A drone's camera frame rolls about an axis through the camera, and this is the rear of the two plates that guide it. From that axis (y left, z up, in mm), fixed 10 mm rollers sit at 116 mm radius, at the top and 20 degrees to either side; the frame must roll 30 degrees each way and then stop. Two spacers with M3 threads join the plates at 116 mm radius, 58 degrees either side of the top. Bearing blocks take M3 screws at y ±114, z −12 and −30. The camera sweeps 106 mm around the axis. On the left a 12 mm wide belt drive fills y 94 to 106 up to z 32. A 14 g converter, 17 × 44 mm, is taped on at y −114, z 18. A hard landing loads the plate with 80 N. 100 a year.

Rollers on a curved track put the roll axis through the camera with nothing behind it. The plate is an arc from 107 to 126 mm radius, outside the camera's sweep, with its inner edge running straight down to z −38 for the bearing blocks.

The track is a slot 10.4 mm wide on 116 mm radius, so a roller can bear on one wall without rubbing the other. It reaches 52 degrees to each side, which lets the outer rollers run 32 degrees before its ends stop the frame. Walls of 4.8 mm outside and 3.8 mm inside remain. I choose 7075-T6 because the rollers bear on a 2 mm edge. The plate is laser-cut, and the track's walls are finished on the mill, since any ripple would show in the picture. The left end stays straight up to z 36; a continued curve would cut into the belt drive.

The part in CadQuery (millimetres):

```python
"""Rear arc, with the roll axis at the origin: x is the brief's y (left), y is its z (up), and z runs forward from the rear face."""

import math
import cadquery as cq

SHEET = 2
M3_HOLE = 3.4
ARC_R = 126
ARC_INNER_R = 107
ARC_END = -38
ARC_RELIEF = 36  # the left end runs straight up so far, past the belt
TRACK_R, TRACK_WIDTH, TRACK_ANGLE = 116, 10.4, 52
SPACER_ANGLE = 58
BLOCK_Y = 109
BLOCK_T = 10
BLOCK_SCREWS = (-12, -30)
SIDES = (1, -1)


def polar(radius, angle):
    return radius * math.cos(math.radians(angle)), radius * math.sin(math.radians(angle))


SPACERS = [polar(TRACK_R, 90 - side * SPACER_ANGLE) for side in SIDES]
ARC_HOLES = SPACERS + [(side * (BLOCK_Y + BLOCK_T / 2), z) for side in SIDES for z in BLOCK_SCREWS]

end_x = math.sqrt(ARC_R**2 - ARC_END**2)
relief_x = math.sqrt(ARC_INNER_R**2 - ARC_RELIEF**2)
track_inner = TRACK_R - TRACK_WIDTH / 2
track_outer = TRACK_R + TRACK_WIDTH / 2

arc = (
    cq.Workplane("XY")
    .moveTo(-ARC_INNER_R, ARC_END)
    .lineTo(-ARC_INNER_R, 0)
    .threePointArc((0, ARC_INNER_R), (relief_x, ARC_RELIEF))
    .lineTo(ARC_INNER_R, ARC_RELIEF)
    .lineTo(ARC_INNER_R, ARC_END)
    .lineTo(end_x, ARC_END)
    .threePointArc((0, ARC_R), (-end_x, ARC_END))
    .close()
    .extrude(SHEET)
)
arc = arc.edges("|Z").filter(lambda e: abs(e.Center().y - ARC_RELIEF) < 0.01).fillet(2)
arc = arc.edges("|Z").edges("<Y").fillet(3)

# the track, with round ends
track = (
    cq.Workplane("XY")
    .moveTo(*polar(track_outer, 90 + TRACK_ANGLE))
    .threePointArc((0, track_outer), polar(track_outer, 90 - TRACK_ANGLE))
    .tangentArcPoint(polar(track_inner, 90 - TRACK_ANGLE), relative=False)
    .threePointArc((0, track_inner), polar(track_inner, 90 + TRACK_ANGLE))
    .tangentArcPoint(polar(track_outer, 90 + TRACK_ANGLE), relative=False)
    .close()
    .extrude(SHEET)
)
holes = cq.Workplane("XY").pushPoints(ARC_HOLES).circle(M3_HOLE / 2).extrude(SHEET)

result = arc.cut(track).cut(holes)
```
